- Holds a pipe crawler's camera between two arms, lets it tilt, and rolls with it.
- Datum: where the tilt and roll axes cross.
- Camera: 55 wide, plus a 1.5 washer each side. Its front corners are 39 ahead and 40 above and below, bevelled 3.5. It tilts at least 90° each way and needs a stop before 110°.
- Left pivot: flanged bearing 8 × 12 × 2.5, flange 13.2 × 0.6, seal 8 × 12 × 3. Right pivot: bearing 12 × 18 × 4, seal 12 × 16 × 3.
- Roll unit: enters from behind on a 59 spigot and reaches forward to 48.2 behind the datum. Its flange, 77 across, seats at 87, with four M2.5 screws at radius 35.
- The left arm houses a tilt drive, the right arm a circuit board 41 × 35. The tilt drive's bracket fits round a 15 boss at the left pivot, which sets its worm's distance from the wheel, and is held by two M2.5 screws. Covers complete a round head 95 in diameter. Leads with plugs pass from the roll unit to the board, and from the board past the roll unit to the tilt drive and through the right pivot to the camera.
- 1,000 N frontal push on the camera; IP68.
- 150 a year.

The stop needs no extra part. The camera's front corners swing on a radius of 53.5, and the slot between the arms ends 46 behind the tilt axis. They meet it at 100.9°.

The slot is 58.2 wide, 0.1 more than camera and washers need on each side. Its end and the roll unit's cavity, which starts at 48, leave a 2 mm wall.

The barrel and cavity are turned from 6061-T6; arms, slot and pockets are then milled. Each arm is 7.4 thick, with a pocket from outside that leaves a 1.9 floor, which thins to 1.5 over the cavity. Bosses stand on that floor round the pivots, so bearing and seal are bored in line from one side. The left pocket keeps a ledge for the tilt drive's screws, and the right one has two posts for the board.

A 12 mm hole joins each pocket to the cavity, wide enough for the leads with their plugs on. O-ring grooves surround both pockets and the rear opening.

The model, in CadQuery:

```python
"""Fork."""

import math
import cadquery as cq

PITCH = {1.6: 0.35, 2: 0.4, 2.5: 0.45, 3: 0.5, 4: 0.7, 5: 0.8, 6: 1, 10: 1.5}
SLIP = 0.02
PRESS = 0.01  # by which a bearing's seat is tight
SEAL_W, SEAL_DEEP = 2, 1.15  # groove for a 1.5 mm O-ring cord
HEAD_R, ARM_IN, ARM_OUT, ARM_R = 47.5, 29.1, 36.5, 29.5
FORK_THROAT, WEDGE_END, FORK_REAR, FORK_EDGE = 46, 70, 87, 3
COVER_SCREWS = [(x, s * 27) for x in (-3, 34, 75) for s in (-1, 1)] + [(-26.2, 0), (81, 0)]
ARM_POCKET_R, ARM_POCKET_END, ARM_FLOOR = 20, 72, 31
WIRE_X = 63
WIRE_HOLE = 12
CAVITY_D, CAVITY_END, CAVITY_FLOOR, ROLL_SCREW_R = 59, 50, 48, 35
TRUNNION_D, TILT_SEAL_D, TILT_SEAT_D, TILT_BOSS_D, TILT_BOSS_Y = (8, 12), (12, 16), (12, 18), (15, 21), (34.6, ARM_OUT)
TILT_SEAL_Y, TILT_BEARING_Y = ARM_IN + 0.5, 32.7
BRACKET_LEDGE = -10
BRACKET_SCREWS = [(-5.5, -13.3), (7.5, -13.3)]
HEAD_BOARD_POSTS, HEAD_BOARD_Y = [(17, -13), (41, 13)], 35


def polar(r, degrees):
    return r * math.cos(math.radians(degrees)), r * math.sin(math.radians(degrees))


def side(y):
    """The plane at that y, for sketches in (x, z); it faces -y."""
    return cq.Workplane("XZ", origin=(0, y, 0))


def tapped(plane, points, way, size, depth, run_out=2.5):
    """Tapped holes to cut; way is 1 along the plane's normal, -1 against it."""
    core = round(size - PITCH[size], 2)
    thread = plane.pushPoints(points).circle(size / 2).extrude(way * depth)
    return thread.union(plane.pushPoints(points).circle(core / 2).extrude(way * (depth + run_out * PITCH[size])))


def roll_screws():
    return [polar(ROLL_SCREW_R, a) for a in (55, 125, 235, 305)]


def arm_pocket(y, depth, by=0):
    """The pocket's shape, grown by that much, extruded from the plane at y."""
    r, end, corner = ARM_POCKET_R + by, ARM_POCKET_END + by, 5 + by
    return (
        side(y)
        .moveTo(0, r)
        .threePointArc((-r, 0), (0, -r))
        .lineTo(end - corner, -r)
        .tangentArcPoint((corner, corner))
        .lineTo(end, r - corner)
        .tangentArcPoint((-corner, corner))
        .close()
        .extrude(depth)
    )


def drive_pocket():
    """The -y arm keeps a ledge for the tilt bracket's screws."""
    deep = ARM_OUT - ARM_FLOOR
    above_ledge = cq.Workplane(origin=(-ARM_R, -ARM_OUT, BRACKET_LEDGE)).box(
        FORK_REAR + ARM_R, deep, ARM_R - BRACKET_LEDGE, centered=False
    )
    return arm_pocket(-ARM_OUT, -deep).intersect(above_ledge).edges("|Y").edges("<Z").fillet(5)


def head_barrel():
    return (
        cq.Workplane("YZ", origin=(-ARM_R - 1, 0, 0))
        .circle(HEAD_R)
        .extrude(FORK_REAR + ARM_R + 1)
        .faces(">X")
        .chamfer(FORK_EDGE)
    )


rise = (HEAD_R + 3 - ARM_R) / (HEAD_R - ARM_R) * (WEDGE_END - FORK_THROAT)
profile = (
    side(ARM_OUT)
    .moveTo(0, ARM_R)
    .threePointArc((-ARM_R, 0), (0, -ARM_R))
    .lineTo(FORK_THROAT, -ARM_R)
    .lineTo(FORK_THROAT + rise, -HEAD_R - 3)
    .lineTo(FORK_REAR, -HEAD_R - 3)
    .lineTo(FORK_REAR, HEAD_R + 3)
    .lineTo(FORK_THROAT + rise, HEAD_R + 3)
    .lineTo(FORK_THROAT, ARM_R)
    .close()
    .extrude(2 * ARM_OUT)
    .edges(cq.selectors.BoxSelector((FORK_THROAT - 1, -1, -HEAD_R), (FORK_THROAT + 1, 1, HEAD_R)))
    .fillet(5)
)
throat = cq.Workplane(origin=(-ARM_R - 1, -ARM_IN, -50)).box(FORK_THROAT + ARM_R + 1, 2 * ARM_IN, 100, centered=False)
fork = head_barrel().intersect(profile).cut(throat)

# Cavity of the roll drive, and the pockets under the covers
rear = cq.Workplane("YZ", origin=(FORK_REAR, 0, 0))
fork = (
    fork.cut(rear.circle(CAVITY_D / 2).extrude(CAVITY_END - FORK_REAR))
    .cut(rear.circle(CAVITY_D / 2 - 2).extrude(CAVITY_FLOOR - FORK_REAR))
    .cut(rear.circle(CAVITY_D / 2 + 1 + SEAL_W).circle(CAVITY_D / 2 + 1).extrude(-SEAL_DEEP))
    .cut(tapped(rear, roll_screws(), -1, 2.5, 5))
)
for k, (s, pocket) in enumerate(((-1, drive_pocket()), (1, arm_pocket(ARM_OUT, ARM_OUT - ARM_FLOOR)))):
    top = TILT_BOSS_Y[k]
    groove = arm_pocket(s * ARM_OUT, s * SEAL_DEEP, 1.2 + SEAL_W).cut(arm_pocket(s * ARM_OUT, s * SEAL_DEEP, 1.2))
    boss = side(s * ARM_FLOOR).circle(TILT_BOSS_D[k] / 2 - SLIP).extrude(s * (ARM_FLOOR - top))
    fork = fork.cut(pocket).cut(groove).union(boss)
    seat = TILT_SEAT_D[k] - PRESS
    for d, end in ((seat, TILT_BEARING_Y), (TILT_SEAL_D[k] - PRESS, TILT_SEAL_Y), (TRUNNION_D[k] + 0.5, ARM_IN)):
        fork = fork.cut(side(s * top).circle(d / 2).extrude(s * (top - end)))
    sink = TILT_SEAT_D[k] + 0.5
    countersink = cq.Solid.makeCone(sink / 2, seat / 2, (sink - seat) / 2, cq.Vector(0, s * top, 0), cq.Vector(0, -s, 0))
    fork = (
        fork.cut(cq.Workplane(obj=countersink))
        .cut(side(s * ARM_FLOOR).center(WIRE_X, 0).circle(WIRE_HOLE / 2).extrude(s * 4))
        .cut(tapped(side(s * ARM_OUT), COVER_SCREWS, s, 2.5, 4.7, 2))
    )
fork = (
    fork.cut(tapped(side(-ARM_OUT), BRACKET_SCREWS, -1, 2.5, 4.7, 2))
    .union(side(ARM_FLOOR).pushPoints(HEAD_BOARD_POSTS).circle(2.5).extrude(ARM_FLOOR - HEAD_BOARD_Y))
    .cut(tapped(side(HEAD_BOARD_Y), HEAD_BOARD_POSTS, 1, 2, 4, 1.5))
)

result = fork
```
